- Three of these, stacked and glued to a honeycomb base, carry the pivot of a plotter's turntable and the idler of its belt. Three are needed a year.
- Datum: the pivot's axis on the base's top face; the drive motor lies toward -x.
- Pivot bolt: M5 carriage bolt from below at (0, 0), with a square neck of 5 mm.
- Idler bolt: the same, at x = -55. It must slide from y = -31 to y = 8 to set the belt, and then clamp.
- Both heads lie sunk in the base, out of reach once it is built, so the nuts are worked from above with one tool.
- Washers of 15 mm sit on the stack, 9 mm above the base.
- Belt pull on pivot and idler together: 26 N toward -x, 32.5 mm above the base.
- Indoors, dry.

Nobody can hold the bolt heads, so the part itself has to stop them turning. The pivot hole is a 5.2 mm square for the neck. The idler's slot is 5.4 mm wide, so its neck slides but can't spin. It is 44.4 mm long, which gives the 39 mm of travel.

Each layer is 3 mm plywood, laser-cut; three make the 9 mm. Card would crush under the clamped washers, and a narrow slot is easier to cut in thin layers than through the whole height.

The outline is 90 x 70 mm with 10 mm corners, and leaves at least 11 mm of wood round the slot. The long side lies along the belt's pull. That pull tips the stack with 26 × 32.5 = 845 N mm, and over a glue face of 90 x 70 mm this is only 0.01 MPa on the base's paper.

The model, in FreeCAD:

```python
"""Foot. The square necks of the bolts can't turn in it, so both nuts are worked from above"""

import FreeCAD as App
import Part
from FreeCAD import Vector

FIT = 0.2  # play of a bolt's neck in its square hole; the slot has twice as much
BOLT_D = 5  # DIN 603 M5 x 45
FOOT = (90, 70)  # carries pivot and idler
FOOT_AT = (-25, -10)
FOOT_PLY = 3  # in layers, since a narrow slot is easier to cut in these than through the whole
FOOT_CORNER = 10
IDLER_AT = (-55, 1.5)  # pushed in until each run of the belt pulls with 13 N, and clamped there
IDLER_FROM = -31  # the ends of its bolt's travel: the belt goes from 9.5 slack to 6 longer
IDLER_TO = 8


def idler_slot(width):
    corner = Vector(IDLER_AT[0] - width / 2, IDLER_FROM - width / 2, 0)
    return Part.makeBox(width, IDLER_TO - IDLER_FROM + width, FOOT_PLY, corner)


foot = Part.makeBox(
    FOOT[0], FOOT[1], FOOT_PLY,
    Vector(FOOT_AT[0] - FOOT[0] / 2, FOOT_AT[1] - FOOT[1] / 2, 0),
)
corners = [e for e in foot.Edges if e.BoundBox.ZLength > FOOT_PLY / 2]
foot = foot.makeFillet(FOOT_CORNER, corners)

neck = BOLT_D + FIT
foot = foot.cut(Part.makeBox(neck, neck, FOOT_PLY, Vector(-neck / 2, -neck / 2, 0)))
foot = foot.cut(idler_slot(BOLT_D + 2 * FIT))

result = foot
Part.show(result)
```
